Design the front half of a two-part ring that clamps a robot's forearm tube to its driven hub, 400 a year. Heights count from the joint between the two, with the elbow on the minus side.

Both pieces are Ø76 for 4.5 mm from the joint; then a flank at 20° to the joint's plane drops to a Ø72.8 groove, which ends at 10.3 on the tube and at -12 on the hub. The rear half brings four M4 × 20 screws, 42.2 mm to either side of the axis and 5 mm above and below the joint, each with its head seated 11.5 mm behind the axis. The joint must carry an estimated 370 N·m of bending and 74 N·m of twist, and come apart for service. A fixed bearing ring, Ø90, ends at -14, with screw heads on it up to -11; these need cover from swarf while the clamp turns round them. The elbow's fixed housing ends at -22, and has a slot 4 mm wide in its front, against which the forearm's zero is set.

Sloping flanks turn the screws' pull into a force that draws tube and hub together. At 4 kN a screw, the ring carries 8 kN at each split and presses inward with 2π × 8 = 50 kN, 25 on each flank. With a friction of 0.3, on the high side for greased aluminium, that leaves about 34 kN along the axis. On a joint face of 36.5 mm mean radius it opens at 34 × 36.5 / 2 = 620 N·m, and slips at about 185 with a friction of 0.15. The flanks must be greased at assembly, and the joint face kept dry: bare, dry aluminium can reach a friction of 1, which leaves only 11.7 kN, and the joint then opens at 11.7 × 36.5 / 2 = 214 N·m, short of the 370.

The ring is turned from 6061-T6 to Ø94 and halved. This half stops 0.5 mm short of the middle, so the halves never meet and all the pull reaches the flanks. The inner channel and lips stand 0.3 mm off the tube for the same reason.

The M4 threads are blind. A skirt 1.5 mm thick runs down to -21, over the bearing's screws, with 0.5 mm round the fixed ring and 1 mm to the elbow. A shallow slot in its front marks zero.

CAD program (CadQuery, mm):

```python
"""Forearm collar. The front half of a V-clamp, which is tapped."""

import math
import cadquery as cq

LEAD = 0.5
PITCH = {2.5: 0.45, 3: 0.5, 4: 0.7, 5: 0.8, 6: 1, 8: 1.25, 10: 1.5}
MARK_WIDTH, MARK_DEPTH, MARK_LENGTH = 4, 1.5, 9  # zero marks: a pair of slots across each joint, lined up with a key
ELBOW_SEAM = 112
COLLAR_R = 47
COLLAR_END = 144
FORE_R = 38
VEE_R = 36.4
VEE_LAND = 4.5
VEE_ANGLE = 20
VEE_PLAY = 0.3
COLLAR_HALF = 10
COLLAR_SKIRT_R = 45.5
SEAM_GAP = 1
CLAMP_SPLIT = 1
CLAMP_SCREW_AT = 42.2
COLLAR_JOINT = COLLAR_END - COLLAR_HALF
COLLAR_LOW = ELBOW_SEAM + SEAM_GAP - COLLAR_JOINT

d, length, grip = 4, 20, 12
pitch = PITCH[d]
depth = math.ceil(length - grip + 1.5 * pitch)


def corners(x, y):
    return [(x, y), (-x, y), (-x, -y), (x, -y)]


def vee_flank(r):
    """How far from the joint a V-clamp's flank lies at a radius."""
    return VEE_LAND + (FORE_R - r) * math.tan(math.radians(VEE_ANGLE))


lip, channel = VEE_R + VEE_PLAY, FORE_R + VEE_PLAY
lip_chamfer, rim_fillet = 0.3, 1.5

# A V-clamp's ring, its joint at z = 0; the collar has a skirt over the bearing's screws.
ring = (
    cq.Workplane("XZ")
    .moveTo(lip + lip_chamfer, -COLLAR_HALF)
    .lineTo(COLLAR_SKIRT_R, -COLLAR_HALF)
    .lineTo(COLLAR_SKIRT_R, COLLAR_LOW)
    .lineTo(COLLAR_R - LEAD, COLLAR_LOW)
    .lineTo(COLLAR_R, COLLAR_LOW + LEAD)
    .lineTo(COLLAR_R, COLLAR_HALF - rim_fillet)
    .tangentArcPoint((COLLAR_R - rim_fillet, COLLAR_HALF), relative=False)
    .lineTo(lip + lip_chamfer, COLLAR_HALF)
    .lineTo(lip, COLLAR_HALF - lip_chamfer)
    .lineTo(lip, vee_flank(lip))
    .lineTo(channel, vee_flank(channel))
    .lineTo(channel, -vee_flank(channel))
    .lineTo(lip, -vee_flank(lip))
    .lineTo(lip, -COLLAR_HALF + lip_chamfer)
    .close()
    .revolve(360, (0, 0, 0), (0, 1, 0))
)

# The front half
back = (
    cq.Workplane("XY", origin=(0, -CLAMP_SPLIT / 2, 0))
    .box(3 * COLLAR_R, 2 * COLLAR_R, 3 * COLLAR_R, centered=(True, False, True))
)
part = ring.cut(back)

# Tapped holes, each with its tap drill's deeper end
screws = cq.Workplane("XZ", origin=(0, -CLAMP_SPLIT / 2, 0)).pushPoints(corners(CLAMP_SCREW_AT, COLLAR_HALF / 2))
part = part.cut(screws.circle(d / 2).extrude(depth))
part = part.cut(screws.circle((d - pitch) / 2).extrude(depth + 2 * pitch))

# A zero mark in the skirt's rim
mark_travel = 8
collar_mark = (
    cq.Workplane("XY", origin=(0, 0, COLLAR_LOW))
    .center(0, -(COLLAR_R - MARK_DEPTH / 2 + MARK_WIDTH / 2 + mark_travel / 2))
    .slot2D(mark_travel + MARK_WIDTH, MARK_WIDTH, 90)
    .extrude(MARK_LENGTH)
)

result = part.cut(collar_mark)
```
